Five small DC motors in a household robot each need a first gear on the shaft. All five are alike: 1,000,000 a year.

- Shaft: 2 mm diameter with a flat 0.4 mm deep. The flat begins 1.7 mm from the motor's face and is 3.6 mm long.
- The gear drives a moulded plastic wheel of module 0.5, 44 teeth, 20 degree pressure angle, profile shift -0.3. The wheel is 2.5 mm wide, begins 1.7 mm from the motor's face, and its centre is 13.75 mm from the shaft.
- The reduction is 4:1.
- Torque 4.5 mN m running and 18 mN m at the current limit, in both directions.
- Speed up to 11,000 rpm, in grease.
- It must not work loose on the shaft, and is never taken off again.

With 4:1 into 44 teeth, the pinion has 11, and each of its teeth meets four times as often as one on the wheel. That calls for steel. At a million a year, metal injection moulding gives teeth and D bore in one shot of 42CrMo4, with no cutting.

Eleven teeth would be undercut, so the profile is shifted out by 0.3 module to match the wheel's -0.3. The centre distance stays at 13.75 mm. The root diameter is 4.5 mm, which leaves 1.2 mm of metal round the bore.

At the current limit the tooth force is 18 / 2.75 = 6.5 N, light for steel; the plastic wheel is the weaker side.

The bore has 0.04 mm of play for retaining compound. The flat takes the torque, and the compound stops rocking when the motor reverses. The face is 3.6 mm long, to use the whole flat for bonding; that also covers the 2.5 mm wheel, with 1.1 mm to spare at the far end. At the motor's end the two are flush, so a wheel that sits nearer the motor loses that much of its mesh.

The model, in OpenSCAD:

```openscad
// Motor pinion. z = 0 is its end toward the motor, 1.7 from the motor's face; z points away from the motor.

$fn = 96;

BOND = 0.04;
SHIFT = 0.3;  // in modules
BACKLASH = 0.16;  // in modules
FINE = 0.5;
PINION = 11;
MOTOR_SHAFT = [2, 0.4];  // diameter, depth of the flat
MOTOR_PINION_FACE = 3.6;
ARC_STEPS = 8;

function polar(r, angle) = r * [cos(angle), sin(angle)];

function reversed(points) = [for (i = [len(points) - 1 : -1 : 0]) points[i]];

function centre(a, m, b) =
    let (u = m - a, v = b - a, d = 2 * (u.x * v.y - u.y * v.x))
    a + [v.y * (u * u) - u.y * (v * v), u.x * (v * v) - v.x * (u * u)] / d;

// Points on the short arc from a through m to b.
function arc(a, m, b) =
    let (
        c = centre(a, m, b),
        r = norm(a - c),
        start = atan2(a.y - c.y, a.x - c.x),
        end = atan2(b.y - c.y, b.x - c.x),
        sweep = (end - start + 540) % 360 - 180
    )
    [for (i = [0 : ARC_STEPS]) c + polar(r, start + sweep * i / ARC_STEPS)];

function involute(a) = tan(a) - a * PI / 180;

// An involute spur gear, 20 degrees, with a tooth on +x. The pinion is shifted out.
module teeth(module_size, count, shift = SHIFT) {
    angle = 20;
    pitch = module_size * count / 2;
    base = pitch * cos(angle);
    top = pitch + module_size * (1 + shift - 0.1);
    root = pitch - module_size * (1.3 - shift);
    low = max(base, root);
    mid = (low + top) / 2;

    // Half the angle that a tooth takes at radius r.
    function half(r) = 180 / PI * (
        (PI / 2 + 2 * shift * tan(angle) - BACKLASH / 2) / count
        + involute(angle) - involute(acos(min(base / r, 1))));

    function flank(a, s) = concat(
        low > root + 0.02 ? [polar(root, a + s * half(low))] : [],
        arc(polar(low, a + s * half(low)),
            polar(mid, a + s * half(mid)),
            polar(top, a + s * half(top))));

    polygon([
        for (k = [0 : count - 1])
            let (a = 360 * k / count)
            each concat(flank(a, -1), reversed(flank(a, 1)))
    ]);
}

// The section of a motor's shaft, with its flat toward +y.
module d_shaft(shaft, play = 0) {
    d = shaft[0];
    flat = shaft[1];
    difference() {
        circle(r = (d + play) / 2);
        translate([-d, (d + play) / 2 - flat])
            square([2 * d, d]);
    }
}

module pinion(shaft) {
    linear_extrude(height = MOTOR_PINION_FACE)
        difference() {
            teeth(FINE, PINION);
            d_shaft(shaft, BOND);
        }
}

pinion(MOTOR_SHAFT);
```
